Two identical latch bolts share a 6 mm cross bore in a padlock, the second turned half round about the plug's upright axis. They are sprung apart. Datum: where the plug's axis crosses the bore's; x outward, z up.

- Shackle leg: face at x = 11.55. Its notch is 1.6 mm deep, with a shoulder at z = −0.5 and a roof that rises at 45° from z = 0.8 at the root.
- Locked, each bolt holds 500 N upward. A leg coming down from above must push it back with the plug at rest.
- Plug lug: top at z = −1, with a round driving end of 0.8 mm radius at x = 0, y = 1.95. It swings 60° toward −x and must free the leg. At rest it reaches x = 2.3.
- Two springs, 1.8 mm outside and 15.8 mm free, push the bolts apart with about 3 N together.
- A disc lies below z = −3.1.
- 400,000 a year.

Brass C360, turned to 5.92 mm and then milled, slides in the bore without a coat. All milled faces are square or at 45°.

The nose ends at x = 12.85, a bite of 1.3 mm. Its flat underside sits 0.04 mm above the shoulder, so a pull cannot wedge it back. The tip is 1 mm thick under a 45° bevel that the descending leg pushes on. At the step behind the nose the depth is 2.95 mm, and 500 N × 1.3 mm ÷ 6.5 mm³ gives about 100 MPa.

The tail is half-round, so two bolts pass side by side. Its hook face at x = −0.8 touches the lug, which draws it 1.69 mm, or 0.39 mm beyond the bite. The cut-out runs from the hook to x = 6.9, so the bolt can be pushed in while the lug stands still.

Spring seats of 2 mm, 6 mm deep in the tail and 3.3 mm in the head, make room for the long springs.

The model, in CadQuery:

```python
"""Bolt."""

import cadquery as cq

BOLT_Z = 28
ROD_D = 6.5
LEG_X = 14
LEG_INSIDE = LEG_X - ROD_D / 2
LATCH_Z, ENGAGE, FLAT = 27.5, 1.3, 1.6  # shoulder of the notches, bite of a bolt, flat on the long leg
PLUG_X = -FLAT / 2
LUG_W = 1.6
BOLT_D, BOLT_PLAY, NOSE_LAND = 5.92, 0.04, 1
NOSE_UNDER = LATCH_Z + BOLT_PLAY - BOLT_Z
NOSE_X = LEG_INSIDE + ENGAGE - PLUG_X
STEP_X, HEAD_X, TAIL_X = 10.9, 6.9, -2.4
HOOK_X = -LUG_W / 2
CUTOUT_TOP = -0.75  # the cut-out runs from hook to head, so that the other bolt's hook meets no wall
SEAT_D, SEAT_Y, SEAT_Z, HEAD_SEAT, TAIL_SEAT = 2, 1.42, 0.65, 3.3, 6

bolt = cq.Workplane("YZ", origin=(TAIL_X, 0, 0)).circle(BOLT_D / 2).extrude(NOSE_X - TAIL_X)

# half-round tail
bolt = bolt.cut(
    cq.Workplane("XY", origin=(-HEAD_X, BOLT_PLAY - BOLT_D, 0))
    .box(2 * HEAD_X, BOLT_D, BOLT_D + 1, centered=(False, False, True))
)

for x0, x1, top in (HOOK_X, HEAD_X, CUTOUT_TOP), (STEP_X, NOSE_X, NOSE_UNDER):  # cut-out for the lug, step under the nose
    bolt = bolt.cut(
        cq.Workplane("XZ")
        .moveTo(x0, top - BOLT_D)
        .rect(x1 - x0, BOLT_D, centered=False)
        .extrude(BOLT_D, both=True)
    )

# closing bevel
bolt = bolt.cut(
    cq.Workplane("XZ")
    .moveTo(NOSE_X, NOSE_UNDER + NOSE_LAND)
    .line(0, BOLT_D)
    .line(-BOLT_D, 0)
    .close()
    .extrude(BOLT_D, both=True)
)

for x, y, depth in (TAIL_X, SEAT_Y, TAIL_SEAT), (HEAD_X, -SEAT_Y, HEAD_SEAT):  # spring seats
    bolt = bolt.cut(cq.Workplane("YZ", origin=(x, y, SEAT_Z)).circle(SEAT_D / 2).extrude(depth))

result = bolt
```
